- A track's sprocket drive hangs on one side plate, behind the last cross web of the frame. This part stiffens that plate above the drive.
- Datum: the corner where the web's rear face meets the plate's inner face. x runs rearward, y away from the plate.
- Drive axis: x 240, parallel to y. The belt pulls forward on the sprocket at y 138, with up to 34.4 kN when a stone is caught. A lower rib shares the bending.
- Room: the gearbox's fixed flange reaches to 8 mm below this part's mid-plane. Its turning flange starts at y 108. At this height the plate runs on to x 340.
- Mud falls on it from the belt.
- Needed: 80 a year.

The belt pulls 138 mm to one side of the plate, so 34.4 kN bends it sideways with 34.4 × 0.138 = 4.7 kN m. A flat plate is weak in that direction. A rib standing out from it adds depth where it is missing.

I use 8 mm S355, laser-cut and welded along the plate and to the web. The rib is 96 mm deep, which keeps 12 mm from the turning flange. Its underside clears the fixed flange by 4 mm. A fillet weld with 6 mm legs would more than fill that gap and keep the flange off the plate, so under the rib the weld to the plate is left out for 40 mm on either side of the drive axis. On top it runs through.

It runs 320 mm back, 80 past the drive axis, so the whole overhang up to the load is stiffened. The free outer corner is cropped by 60 × 50 mm. The crop starts 20 mm behind the axis, past the point where the load comes in.

The model, in CadQuery:

```python
"""Top gusset."""

import cadquery as cq

WEB_XS = (-145, 210, 495)
WEB_T = 10
BOX_T = 8
GUSSET_W = 96
GUSSET_END = 820
GUSSET_TAPER = (60, 50)

length = GUSSET_END - WEB_XS[2] - WEB_T / 2
result = (
    cq.Workplane("XY")
    .polyline([
        (0, 0),
        (length, 0),
        (length, GUSSET_W - GUSSET_TAPER[1]),
        (length - GUSSET_TAPER[0], GUSSET_W),
        (0, GUSSET_W),
    ])
    .close()
    .extrude(BOX_T / 2, both=True)
)
```
